- Makes a soft robot finger bend. The finger's air muscle only shortens when filled; this part must keep its back from shortening, and straighten the finger when the air is let out.
- Muscle: a rubber tube in a braid, 10.5 mm outside, 6 mm bore, 102 mm long. The part lies in its wall, on the finger's back.
- Datum: the muscle's centre line. At both ends, crimped sleeves grip muscle and part over 8 mm.
- Between the sleeves the finger bends through 34° at its usual grip, where the centre line has a radius of 145 mm. It works from 19° to 49°.
- The muscle gives a moment of 0.4 N m at 4 bar.
- Many bends a day, indoors. 24,000 a year.

A strip that bends easily but does not shorten does both jobs. It is blanked straight from 301 spring strip, so it always wants to open the finger. The shape given here is the strip as it lies at the usual grip.

Its back runs 4.2 mm outside the muscle's centre line. At 5 mm wide its corners are then 4.9 mm from the centre, inside the braid, and 0.6 mm of rubber remains toward the bore. The arc is 88 mm long, and with 8 mm in each sleeve the blank measures 104.

Thickness is the real choice. At 0.6 mm, bending to the grip takes 190,000 × 0.09 / 149 = 115 N mm, under a third of what the muscle gives. At 1.2 mm it would take eight times that, more than the muscle has. At 49° the surface is stressed to 190,000 × 0.3 × 0.855 / 88.4 = 550 MPa, which hard-rolled 301 bears. Its life is still to be tested.

The model, in build123d:

```python
"""Finger leaf. The origin lies on its back at one end, 4.2 outside the muscle's centre line; z points toward that line."""

from build123d import *

MUSCLE_BEND = 145
MUSCLE_ARC = 34
CUFF = 8
LEAF = (5, 0.6)
LEAF_OUT = 4.2


def bowed(outline, radius):
    """A straight cuff along +x, an arc that rises at this radius, and a second cuff."""
    bend = Axis((CUFF, 0, radius), (0, -1, 0))
    start = Plane.YZ.offset(CUFF) * outline
    with BuildPart() as bow:
        extrude(start, -CUFF)
        revolve(start, bend, MUSCLE_ARC)
        extrude(start.rotate(bend, MUSCLE_ARC), CUFF)
    return bow.part


with BuildSketch() as outline:  # crimped in both sleeves; it keeps the muscle's back from shortening, so that it bends
    Rectangle(*LEAF, align=(Align.CENTER, Align.MIN))

result = bowed(outline.sketch, MUSCLE_BEND + LEAF_OUT)
```
